Platform that carries a scanning robot's camera frame and electronics. Datum: robot's middle, front −y.

- Below: two 20 mm wide rails at x ±192, from y −275 to 275; M5 at y −204, 30, 260.
- Above: two 40 mm bars at x ±50, y −450 to 50; M5 at y −300, −220, −20.
- Posts, 40 square, at (±90, −430) and (±90, 30): four M5 on a 20 mm square. Stubs at (90, −220) and (90, −180): M5 at (−10, −10) and (10, 10) from each centre.
- Side bar: M5 at (−135, −420), (−220, −420).
- M4 units: computer, 80 mm square about (−150, −350); others at (−165, −210), (−115, −110), (−164, −43), (−128, 33), (−20, −214), (20, −186).
- Two cables rise at (0, −70) through a 40 mm grommet for 4 mm sheet.
- A hand must reach plugs at (−60, −30) and (20, −30), in a bay below that is open on top from y −148 to 148, from under a laptop at y 54 to 284.
- Load 750 N. Width under 669. Outdoors; 20 a year.

Everything that mates here is a hole in one plane, so a flat laser-cut sheet does the job without folding. I use 5052, powder coated, 590 x 740 mm, which stays inside the width allowed.

The grommet asks for 4 mm, and the load agrees. With 375 N on each upper bar, 142 mm from the rail beside it, the sheet bends by 53 N m. Bars and rails overlap over 325 mm, of which the grommet's hole takes 40. Over the 285 mm left that is about 70 MPa, well under the alloy's yield.

The front overhangs the rails' ends by 180 mm, where the upper bars stiffen it. All M5 holes are 5.5 mm and M4 holes 4.5 mm, so the frame can be squared before the screws are tightened.

A 270 x 170 mm hatch with round corners lies under the laptop, where it costs no mounting room. The front corners are cut off by 55 mm, and six 22 x 8 mm slots lie near the front corners and between the bars.

The model, in FreeCAD:

```python
"""Deck."""

import FreeCAD as App
import Part
from FreeCAD import Vector

COVER_SCREW_X = 192
DECK_W, DECK_FRONT, DECK_REAR, DECK_CORNER, DECK_T = 590, -455, 285, 55, 4
DECK_SCREWS = (-204, 30, 260)
DECK_SLOTS, DECK_SLOT = [(-255, -385), (255, -385), (-15, -425), (15, -425), (-15, -330), (15, -330)], (22, 8)
GROMMET_AT = (0, -70)
GROMMET_HOLE = 40
HATCH, HATCH_Y = (270, 170), 170  # under the laptop: a hand reaches the plugs in the bay
CELL = 20
BAR = 2 * CELL
FRAME_FRONT = -450
FRAME_L = 500
RAIL_X = 50
POST_X = RAIL_X + BAR
FRONT_Y, REAR_Y = FRAME_FRONT + CELL, FRAME_FRONT + FRAME_L - CELL
RAIL_BOLTS = (150, 230, 430)
COMPUTER_BAR_SCREWS = (25, 110)
COMPUTER_AT = (-150, -350)
COMPUTER_PITCH = (80, 80)
SWITCH_AT = (-140, -160)
SWITCH_PITCH = (50, 100)
RADIO_AT = (-146, -5)
RADIO_PITCH = (36, 76)
IMU_AT = (0, -200)
IMU_PITCH = (40, 28)
FLASH_BATTERY_YS = (-325, -75)
CLEAR = {3: 3.4, 4: 4.5, 5: 5.5, 6: 6.6, 8: 9}


def corners(pitch_x, pitch_y, about=(0, 0)):
    return [(about[0] + i * pitch_x / 2, about[1] + j * pitch_y / 2) for i in (-1, 1) for j in (-1, 1)]


POSTS = [(x, y) for y in (FRONT_Y, REAR_Y) for x in (-POST_X, POST_X)]
STUB_POSTS = [(POST_X, sum(FLASH_BATTERY_YS) / 2 + s * CELL) for s in (-1, 1)]
TWO_CORES = [(-CELL / 2, -CELL / 2), (CELL / 2, CELL / 2)]
POST_SCREWS = [hole for post in POSTS for hole in corners(CELL, CELL, post)] + [(x + u, y + v) for x, y in STUB_POSTS for u, v in TWO_CORES]
RAIL_HOLES = [(x, FRAME_FRONT + y) for x in (-RAIL_X, RAIL_X) for y in RAIL_BOLTS]
DECK_HOLES = [(x, y) for x in (-COVER_SCREW_X, COVER_SCREW_X) for y in DECK_SCREWS]
COMPUTER_BAR_AT = (-POST_X - CELL, FRONT_Y + CELL / 2)
COMPUTER_BAR_HOLES = [(COMPUTER_BAR_AT[0] - d, COMPUTER_BAR_AT[1]) for d in COMPUTER_BAR_SCREWS]
COMPUTER_HOLES = corners(*COMPUTER_PITCH, COMPUTER_AT)
UNIT_HOLES = corners(*SWITCH_PITCH, SWITCH_AT)[::3] + corners(*RADIO_PITCH, RADIO_AT)[::3] + corners(*IMU_PITCH, IMU_AT)[::3]


def round_corners(shape, radius):
    return shape.makeFillet(radius, [e for e in shape.Edges if e.BoundBox.ZLength > DECK_T / 2])


def round_hole(x, y, diameter):
    return Part.makeCylinder(diameter / 2, DECK_T + 2, Vector(x, y, -1))


def slot(x, y, length, width):
    r = width / 2
    c = length / 2 - r
    outline = Part.Wire([
        Part.LineSegment(Vector(x - c, y - r, -1), Vector(x + c, y - r, -1)).toShape(),
        Part.Arc(Vector(x + c, y - r, -1), Vector(x + c + r, y, -1), Vector(x + c, y + r, -1)).toShape(),
        Part.LineSegment(Vector(x + c, y + r, -1), Vector(x - c, y + r, -1)).toShape(),
        Part.Arc(Vector(x - c, y + r, -1), Vector(x - c - r, y, -1), Vector(x - c, y - r, -1)).toShape(),
    ])
    return Part.Face(outline).extrude(Vector(0, 0, DECK_T + 2))


plan = Part.makePolygon([
    Vector(-DECK_W / 2 + DECK_CORNER, DECK_FRONT, 0),
    Vector(DECK_W / 2 - DECK_CORNER, DECK_FRONT, 0),
    Vector(DECK_W / 2, DECK_FRONT + DECK_CORNER, 0),
    Vector(DECK_W / 2, DECK_REAR, 0),
    Vector(-DECK_W / 2, DECK_REAR, 0),
    Vector(-DECK_W / 2, DECK_FRONT + DECK_CORNER, 0),
    Vector(-DECK_W / 2 + DECK_CORNER, DECK_FRONT, 0),
])
deck = round_corners(Part.Face(plan).extrude(Vector(0, 0, DECK_T)), 4)

holes = [round_hole(x, y, CLEAR[5]) for x, y in POST_SCREWS + RAIL_HOLES + DECK_HOLES + COMPUTER_BAR_HOLES]
holes += [round_hole(x, y, CLEAR[4]) for x, y in COMPUTER_HOLES + UNIT_HOLES]
holes += [slot(x, y, *DECK_SLOT) for x, y in DECK_SLOTS]
holes.append(round_hole(*GROMMET_AT, GROMMET_HOLE))
hatch = Part.makeBox(*HATCH, DECK_T + 2, Vector(-HATCH[0] / 2, HATCH_Y - HATCH[1] / 2, -1))
holes.append(round_corners(hatch, 20))

result = deck.cut(holes)
Part.show(result)
```
